The fixed half of a small outrunner motor needs a body that carries stator and bearings and stands on a drone's plastic seat. 200,000 a year. Heights in mm from the seat's face.

- Seat: 2 thick, with screw holes for M2 x 5 from below at radius 8 (0° and 180°) and 6 (90° and 270°), a 6 mm hole in the middle, and air holes at radius 7.5 on the diagonals.
- Two ball bearings, 2 x 5 x 2.5: one flush with the seat, one with its top at 14.5.
- Stator: bore 7.04, from 5 to 11. Coils reach down to 3.5.
- Rotor ring: 23.5 outside, lower edge at 4, turning.
- Three 1.5 mm leads leave at 45°.
- Pull 2.4 N upward, torque 0.069 N m, and the windings' heat.
- Gold, to match the rotor.

Bearings 14.5 mm apart end to end must share one axis, and the windings' heat must get out. Both ask for aluminium: a bar of 6061, turned, then drilled and tapped, and anodised gold.

The flange is 23.5 mm across, like the rotor, and 3.2 mm thick. That clears the coils by 0.3 mm and the turning ring by 0.8. An M2 x 5 screw enters 3.0 mm, so it can't come through into the windings.

The tube is 7 mm outside. Each bearing seat is 4.99 mm for a light press, which leaves a 1 mm wall, and ends at a shoulder of 4.4 mm bore that sets the bearing's depth. The 4.99 mm holds after anodising: a film 0.01 mm thick grows half of that outward, which narrows the bore by 0.01 mm, so the seat is bored to 5.00 mm. The stator slides over the tube onto a collar 8.4 mm across at height 5, and is glued there. The torque of 0.069 N m is 20 N at the tube's surface, or 0.15 MPa over the 132 mm² of the bond, which is little for an epoxy.

Four 4 mm windows at radius 7.8 stand over the seat's air holes, so air can pass up through the coils. The one at 45° is cut open to the rim as a notch, through which the soldered leads leave.

The model, in CadQuery:

```python
"""Motor base. Flange and bearing tube."""

import math
import cadquery as cq

MOTOR_D, BASE_T, BASE_HOLES = 23.5, 3.2, (8, 6)         # M2 on a cross of 16 and 12
BASE_WINDOW, BASE_WINDOW_AT = 4, 7.8
TUBE_D, TUBE_TOP, TUBE_BORE, SHOULDER_D = 7, 14.5, 4.4, 8.4
BEARING = (2, 5, 2.5)           # MR52ZZ
STATOR_Z = 5
LEAD_IN = 0.3
BEARING_SEAT = BEARING[1] - 0.01


def sin(a):
    return math.sin(math.radians(a))


def cos(a):
    return math.cos(math.radians(a))


def polar(r, a, z=0.0):
    return cq.Vector(r * cos(a), r * sin(a), z)


def motor_holes():
    return [polar(BASE_HOLES[k % 2], 90 * k) for k in range(4)]


def turned(profile):
    return cq.Workplane("XZ").polyline(profile).close().revolve(360, (0, 0, 0), (0, 1, 0))


def base_outline():
    """Radius and height, from the tube's top down to the flange's rim."""
    r, tube, edge = MOTOR_D / 2, TUBE_D / 2, LEAD_IN
    return [(tube - edge, TUBE_TOP), (tube, TUBE_TOP - edge), (tube, STATOR_Z), (SHOULDER_D / 2, STATOR_Z), (SHOULDER_D / 2, BASE_T), (r - edge, BASE_T), (r, BASE_T - edge), (r, edge), (r - edge, 0)]


def bearing_seat():
    """Radius and depth, from the mouth to the shoulder."""
    seat = BEARING_SEAT / 2
    return [(seat + LEAD_IN, 0), (seat, LEAD_IN), (seat, BEARING[2]), (TUBE_BORE / 2, BEARING[2])]


base = turned([*base_outline(), *bearing_seat(), *((r, TUBE_TOP - z) for r, z in bearing_seat()[::-1])])

holes = cq.Workplane("XY").pushPoints(motor_holes()).circle(1).extrude(BASE_T)       # M2
windows = cq.Workplane("XY").polarArray(BASE_WINDOW_AT, 135, 180, 3).circle(BASE_WINDOW / 2).extrude(BASE_T)
# the fourth window, open to the rim: the notch for the leads
notch = (
    cq.Workplane("XY")
    .center(BASE_WINDOW_AT + 3, 0)
    .slot2D(6 + BASE_WINDOW, BASE_WINDOW)
    .extrude(BASE_T)
    .rotate((0, 0, 0), (0, 0, 1), 45)
)

result = base.cut(holes).cut(windows).cut(notch)
```
